- Ties a column to the skirt of a hollow figure at the waist, and closes the waist from above. Datum: figure's axis, +y to the back.
- It lies in an oval plastic recess, 273 x 237 mm and 3 mm deep, on six lugs. Six M5 screws on a 220 mm circle, every 60° from the x axis, clamp it.
- A 30 x 30 mm column passes through at (0, -64). Angles on its left and right screw down at (±37, -64) into M5 clinch nuts, which need 6.4 mm holes.
- A cable bundle passes near the axis through a rubber grommet for a 30 mm hole.
- A hand must get through from above to reach nuts inside the skirt, and warm air must rise through.
- Up to 300 N sideways from the column when someone leans on the figure.
- A single piece is needed.

A 300 N push in its own plane is little for any metal sheet, so the recess decides the thickness: 3 mm lies flush. Aluminium is laser-cut in one pass; afterwards only the clinch nuts' holes are drilled and the hand slot's edges broken.

The oval is 272 x 236 mm, about 0.5 mm a side smaller than its recess. The column's opening is 32 mm square, 1 mm larger a side, so the two angles set the column's place and not the edge of the cut.

What remains is opened up. A slot of 150 x 70 mm behind the axis lets a hand through. As sharp as the laser leaves them, its edges would cut a forearm that reaches down, so they are broken by 0.5 mm on both faces before the plate is fitted. Two 50 mm holes beside the grommet, at (±66, -16), let air rise past the cables. The narrowest web, between slot and grommet, is still 8 mm, and 7.5 mm at the faces. The screw holes are 6.2 mm, so the M5 screws find their threads through a stack of printed parts.

The model, in CadQuery:

```python
"""Waist plate."""

import math
import cadquery as cq

M5_HOLE = 6.2
WAIST_BOLT_R, WAIST_ANGLES = 110, [60 * k for k in range(6)]
AL_T = 3  # aluminium sheet
WAIST_PLATE = (136, 118)
GROMMET_AT, GROMMET_HOLE = (0, -8), 30
HAND_HOLE, WAIST_HAND_Y = (150, 70), 50  # to the nuts inside the skirt, and for air
EDGE = 0.5  # the hand hole's edges are broken, for the forearm's sake
WAIST_AIR_HOLE, WAIST_AIR_AT = 50, [(side * 66, -16) for side in (-1, 1)]
ANGLE_HOLE = 22
CLINCH_HOLE_D = 6.4
COLUMN = 30
COLUMN_Y = -64


def around(radius, angles):
    """Points on a circle, or on an ellipse of two radii."""
    a, b = radius if isinstance(radius, tuple) else (radius, radius)
    return [(a * math.cos(math.radians(t)), b * math.sin(math.radians(t))) for t in angles]


ANGLE_POINTS = [(side * (COLUMN / 2 + ANGLE_HOLE), COLUMN_Y) for side in (1, -1)]

plate = (
    cq.Workplane("XY")
    .ellipse(*WAIST_PLATE)
    .extrude(AL_T)
    .pushPoints([(0, WAIST_HAND_Y)])
    .slot2D(*HAND_HOLE)
    .cutThruAll()
)

# The hand hole's outline on both faces
length, width = HAND_HOLE
hand_hole = cq.selectors.BoxSelector(
    (-length / 2 - 1, WAIST_HAND_Y - width / 2 - 1, -1),
    (length / 2 + 1, WAIST_HAND_Y + width / 2 + 1, AL_T + 1),
    boundingbox=True,
)
plate = plate.faces("|Z").edges(hand_hole).chamfer(EDGE)

column = (
    cq.Workplane("XY")
    .center(0, COLUMN_Y)
    .rect(COLUMN + 2, COLUMN + 2)
    .extrude(AL_T)
    .edges("|Z")
    .fillet(2)
)
plate = plate.cut(column)

for d, points in (
    (M5_HOLE, around(WAIST_BOLT_R, WAIST_ANGLES)),
    (GROMMET_HOLE, [GROMMET_AT]),
    (WAIST_AIR_HOLE, WAIST_AIR_AT),
    (CLINCH_HOLE_D, ANGLE_POINTS),
):
    plate = plate.cut(cq.Workplane("XY").pushPoints(points).circle(d / 2).extrude(AL_T))

result = plate
```
